The end of a 20 mm plastic pipe is pushed into this heated cup with up to 150 N, and 20,000 cups are needed a year. At 260 °C, finish included, the bore must taper from 20.15 mm at the mouth to 19.94 mm at a depth of 14.5 mm, and nothing may stand up from its floor or hold molten plastic. The cup sits on a flat heating plate over a 10.2 mm through hole; an M6 screw comes through from the far side, ends 5 mm beyond the seat and must pull the cup down, while two 3 mm holes 10.5 mm either side of the axis need covering and a neighbouring die begins 19.75 mm from the axis.

The screw ends only 5 mm past the seat, less than its own diameter of thread. A spigot, 10 mm across and 6 mm long, therefore reaches back into the plate's hole. Spigot and 5 mm floor together give 11 mm of M6 thread, and the screw ends flush with the cup's floor. The spigot also centres the die, with 0.1 mm of play a side.

The die is turned from 6061-T6 bar and coated with 0.025 mm of PTFE. Allowing for 0.57 % growth and the coat, the bore is turned to 20.09 mm at the mouth and 19.88 mm at the floor.

The outside is 26 mm, which covers the plate's small holes and leaves nearly 3 mm of wall to carry heat up to the mouth. A 2 mm radius there guides the pipe in.

CAD program (OpenSCAD, mm):

```openscad
// Female die 20. Melts the pipe's end; its tapped spigot stands in the plate.

$fn = 96;

M6 = 6;
outside = 26;
length = 14.5;
female = [20.15, 19.94];
GROWTH = 23.6e-6 * (260 - 20);
PTFE = 0.025;
DIE_EDGE = 0.5;
DIE_ROOT = 0.4;
FEMALE_FLOOR = 5;
CUP_ENTRY = 2;
SPIGOT_D = 10;
SPIGOT_L = 6;

// Diameter of a die as turned: cold, and without its coat.
function taper(hot) = round(100 * (hot / (1 + GROWTH) + 2 * PTFE)) / 100;

function unit(v) = v / norm(v);

// Arc of radius r that rounds the corner p between its neighbours a and b.
function fillet(a, p, b, r, steps = 24) =
    let (
        u = unit(a - p),
        v = unit(b - p),
        half = acos(u * v) / 2,
        centre = p + unit(u + v) * r / sin(half),
        from = p + u * r / tan(half) - centre,
        to = p + v * r / tan(half) - centre,
        start = atan2(from.y, from.x),
        sweep = (atan2(to.y, to.x) - start + 540) % 360 - 180
    )
    [for (i = [0 : steps])
        let (t = start + sweep * i / steps)
        centre + r * [cos(t), sin(t)]];

wide = taper(female[0]);
narrow = taper(female[1]);
rim = outside / 2;
top = FEMALE_FLOOR + length;

cup_top = [wide / 2, top];
cup_root = [narrow / 2, FEMALE_FLOOR];
bore_top = [M6 / 2, FEMALE_FLOOR];

module section() {
    polygon(concat(
        [
            [M6 / 2, -SPIGOT_L],
            [SPIGOT_D / 2 - DIE_EDGE, -SPIGOT_L],
            [SPIGOT_D / 2, -SPIGOT_L + DIE_EDGE],
            [SPIGOT_D / 2, 0],
            [rim - DIE_EDGE, 0],
            [rim, DIE_EDGE],
            [rim, top - DIE_EDGE],
            [rim - DIE_EDGE, top]
        ],
        fillet([rim, top], cup_top, cup_root, CUP_ENTRY),
        fillet(cup_top, cup_root, bore_top, DIE_ROOT),
        [bore_top]
    ));
}

rotate_extrude() section();
```
